Design the silver panel along the right flank of a delivery robot. It closes the body between two curved end caps. Positions are y forward from the body's middle, z up from the ground and x out from the centre plane.

- The caps are silver-painted ASA, 2 mm thick, with their outside at x 220. They end at y -281 and 281. Over their top 18 mm they lean in by 2.8 mm. The rear cap spans z 457.5 to 578.5 at the seam, the front one 275.5 to 546. The panel must carry these lines on.
- The black tub below follows, 1.5 mm lower, a line through (y, z) = (-280, 457.5), (215, 385), (255, 275.5) and (280, 275.5), rounded to 30 mm at the second point. Behind y -113 it laps up inside, at x 212.
- Supports at x 218: 22 mm high pads at z 500, from 252 to 280 mm either way along y, and a 26 mm disc at y 265, z 312.
- A window strip laps 8 mm down behind the top edge, with its outside at x 213 to 214. A bead of sealant closes this lap, and a sponge rubber seal the gap to the tub.
- Rain, sun, knocks. 12 a year.

Apart from the lean of its top edge, this panel is flat. It needs no mould: I cut it from 2 mm ASA on the router, heat one line and fold it, then paint it with the caps so that the silver matches. A laser would melt the edge and drive hydrogen cyanide out of the ASA.

The fold is atan(2.8 / 18) = 8.8°, with a 10 mm inside radius. The top edge falls from 578.5 to 546 mm over 560 mm of length, so the crease runs down at the same 3.3° and the lean stays 18 mm high from end to end.

The panel runs from y -280 to 280, which leaves 1 mm to each cap. Tape on the inside closes these two upright gaps to the rain. The lower edge follows the tub's line, with the 30 mm round at the knee, and drops into the front cap's depth. That makes it 121 mm high behind and 270 mm in front. The tall front end reaches the low support disc, so it is held there as well as at the two upper pads.

The model, in build123d:

```python
"""Right belt. Flat, with its top edge folded in; the lower edge runs downhill and drops into the nose."""

import math
from build123d import *

def sin(angle):
    return math.sin(math.radians(angle))


def cos(angle):
    return math.cos(math.radians(angle))


def tan(angle):
    return math.tan(math.radians(angle))


HALF_W = 220
HALF_L = 355
WALL = 2
SIDE_Y, SEAM_Y = 280, 281  # ends of the side panels and of the end caps
RAKE = 5  # the lines of the rear face run downhill toward the front
SEAM_DROP = (HALF_L - SEAM_Y) * tan(RAKE)
BELT_FOOT, BELT_TOP, BELT_BEVEL, BELT_INSET, NOSE_TOP = 464, 585, 18, 2.8, 546
BELT_KNEE = (215, 385)
BELT_TOE = (255, 275.5)
BAND_TOP = 685.5


def round_corners(sketch, radius, where=lambda corner: True):
    fillet([corner for corner in sketch.vertices() if where(corner)], radius)


def angle_section(points, radius, thickness):
    """The section of a bent sheet whose inside face runs through the points, turning left."""
    with BuildSketch() as sketch:
        with BuildLine():
            FilletPolyline(*points, radius=radius)
            offset(amount=thickness, side=Side.RIGHT)
        make_face()
    return sketch.sketch


BELT_REAR_FOOT, BELT_REAR_TOP = BELT_FOOT - SEAM_DROP, BELT_TOP - SEAM_DROP
BELT_FALL = math.degrees(math.atan2(BELT_REAR_TOP - NOSE_TOP, 2 * SIDE_Y))
BELT_FOLD_R = 10
BELT_CREASE_Z = (BELT_REAR_TOP + NOSE_TOP) / 2 - BELT_BEVEL
BELT_EDGE = [(-SIDE_Y, BELT_REAR_FOOT), BELT_KNEE, BELT_TOE, (SIDE_Y, BELT_TOE[1])]


def belt_side_outline():
    with BuildSketch() as sketch:
        Polygon(*BELT_EDGE, (SIDE_Y, BAND_TOP), (-SIDE_Y, BAND_TOP), align=None)
        round_corners(sketch, 30, lambda v: abs(v.X - BELT_KNEE[0]) < 1)
    return sketch.sketch


crease = Plane((HALF_W - WALL, 0, BELT_CREASE_Z), (1, 0, 0), (0, -cos(BELT_FALL), sin(BELT_FALL)))
with BuildPart() as part:
    extrude(crease * angle_section([(0, -BELT_TOP / 2), (0, 0), (-BELT_INSET, BELT_BEVEL)], BELT_FOLD_R, WALL), HALF_L, both=True)
    extrude(Plane.YZ * belt_side_outline(), HALF_W + 1, dir=(1, 0, 0), mode=Mode.INTERSECT)

result = part.part
```
